Fuses under a robot's deck must be reached without unloading it, so the deck needs a removable cover, 50 a year. The steel frame below has an opening from x -83 to 83 and y 277 to 440 mm, measured from the robot's middle with y backwards, and M5 threads at x ±70, y 262 and 452. The deck lid, 3.04 mm thick, lies on the same frame and leaves a notch for the cover, open at the rear, with its edges at x ±93.5 and y 249.5 and its inner corners rounded to 2 mm. Two rails stand on the lid with their inner faces at x ±95, equipment overhangs up to y 245, and the hull ends at y 470. The cover has to keep out coarse dust and dropped screws, and bear a hand leaning on it.

The cover has to lie in the lid's notch, and lift straight up between the rails and behind the overhanging equipment. The notch is the tightest of these: it allows 187 mm of width and a front edge no further forward than y 249.5. I make it 186 wide, from y 250 to 470, which leaves 0.5 mm to the lid at each side and in front, 2 mm to each rail and 5 mm to the equipment.

It overlaps the opening by 10 mm at each side, 27 in front and 30 behind, so it rests on the frame all round and needs no flange or stiffener.

A flat laser-cut plate of 5052 aluminium, 3.04 mm thick, is stiff enough for a hand over an opening of 166 by 163 mm. Four 5.5 mm holes take the M5 screws, and the corners are rounded to 2 mm.

CAD program (CadQuery, mm):

```python
"""Deck hatch."""

import cadquery as cq

T30 = 3.04
CLEAR = {3: 3.4, 4: 4.5, 5: 5.5, 6: 6.6, 8: 9, 10: 11}


def grid(us, vs):
    return [(u, v) for u in us for v in vs]


HULL_TOP = 359
TAIL_TOP = (470, HULL_TOP)
DECK_BARS = (-420, -300, 262)
HATCH_HALF, HATCH_FRONT, HATCH_SCREWS = 93, 250, grid((-70, 70), (DECK_BARS[-1], 452))  # over fuses and contactor

result = (
    cq.Workplane("XY", origin=(0, HATCH_FRONT, 0))
    .box(2 * HATCH_HALF, TAIL_TOP[0] - HATCH_FRONT, T30, centered=(True, False, False))
    .edges("|Z")
    .fillet(2)
    .faces(">Z")
    .workplane(origin=(0, 0, 0))
    .pushPoints(HATCH_SCREWS)
    .hole(CLEAR[5])
)
```
